A weighing cell has a carrier that may move only up and down, by 0.007 mm at most. Two of these arms, one above the other, tie it to the fixed frame. Each must yield easily in that direction and be stiff in every other.

Take the middle of the arm as datum, with y along it. Frame and carrier each seat it over 34 mm of width and 8 mm of length, centred at y = −19.5 and +19.5. The arm is clamped there with two M3 screws at x = ±12. Under the upper arm, the frame's seat is split by a 14 mm gap in the middle into two tongues, each set for height by itself. Between these seats the neighbours leave less than 1 mm free on the inner side, but 6 mm on the outer.

An off-centre load on the balance pushes or pulls along the arm with up to 300 N. Any rubbing or play would spoil the reading. The cell works indoors at 10 to 30 °C. Make 8,000 a year.

Play and friction are ruled out, so the arm bends instead of turning on pins. I blank it from 0.3 mm beryllium copper, mill-hardened, which springs back with little creep.

A plain strip would bend along its whole length and buckle early. So bending is confined to two hinges next to the clamps. A window in each leaves two webs, 8 mm wide and 5 mm long. At 300 N they see 300 / (2 x 8 x 0.3) = 63 MPa. I put buckling at about 610 N along the arm, an estimate still to be tested.

The 21 mm between the hinges is kept straight by flanges 3.5 mm high. They point outward, because the inner side has less than 1 mm. The flanged part is 37 mm wide, so the bends lie outside the webs, and their inside radius is 2.5 thicknesses to suit hard strip. The clamping holes are 3.4 mm.

The model, in FreeCAD:

```python
"""Guide arm."""

import math

import FreeCAD as App
import Part
from FreeCAD import Vector

GUIDE_T = 0.3
GUIDE_HINGE = 5
GUIDE_WEB = 8
GUIDE_RIB = 3.5
GUIDE_X = 12
PIER_Y = -50
CLAMP_Y = -11
CLAMP_W = 8
HANGER_W = 34


def rounded_plate(width, depth, t, radius):
    """A plate with rounded corners, centred on the origin in x and y."""
    plate = Part.makeBox(width, depth, t, Vector(-width / 2, -depth / 2, 0))
    corners = [e for e in plate.Edges if e.BoundBox.ZLength > t / 2]
    return plate.makeFillet(radius, corners)


def channel(width, height, t, radius=None):
    """The section of sheet bent to a U, standing on the origin."""
    radius = radius or t
    outer = radius + t
    w = width / 2
    x = w - outer  # centres of the bends, at height outer
    k = math.sqrt(0.5)

    def line(x1, z1, x2, z2):
        return Part.LineSegment(Vector(x1, 0, z1), Vector(x2, 0, z2)).toShape()

    def arc(x1, z1, x2, z2, x3, z3):
        return Part.Arc(Vector(x1, 0, z1), Vector(x2, 0, z2), Vector(x3, 0, z3)).toShape()

    section = Part.Wire([
        line(-w, height, -w, outer),
        arc(-w, outer, -x - outer * k, outer - outer * k, -x, 0),
        line(-x, 0, x, 0),
        arc(x, 0, x + outer * k, outer - outer * k, w, outer),
        line(w, outer, w, height),
        line(w, height, w - t, height),
        line(w - t, height, w - t, outer),
        arc(w - t, outer, x + radius * k, outer - radius * k, x, t),
        line(x, t, -x, t),
        arc(-x, t, -x - radius * k, outer - radius * k, -w + t, outer),
        line(-w + t, outer, -w + t, height),
        line(-w + t, height, -w, height),
    ])
    return Part.Face(section)


pitch = CLAMP_Y - PIER_Y
stiff = pitch - CLAMP_W - 2 * GUIDE_HINGE

guide = rounded_plate(HANGER_W, pitch + CLAMP_W, GUIDE_T, 1)
cutters = []
window = rounded_plate(HANGER_W - 2 * GUIDE_WEB, GUIDE_HINGE, GUIDE_T, 2)
for side in (-1, 1):  # windows leave four webs that bend
    cutters.append(window.translated(Vector(0, side * (stiff + GUIDE_HINGE) / 2, 0)))
for x in (-GUIDE_X, GUIDE_X):
    for y in (-pitch / 2, pitch / 2):
        cutters.append(Part.makeCylinder(1.7, GUIDE_T, Vector(x, y, 0)))
guide = guide.cut(cutters)

section = channel(HANGER_W + 3, GUIDE_RIB, GUIDE_T, 2.5 * GUIDE_T)
flanges = section.translated(Vector(0, -stiff / 2, 0)).extrude(Vector(0, stiff, 0))
guide = guide.fuse(flanges).removeSplitter()  # flanges keep the middle straight

result = guide
Part.show(result)
```
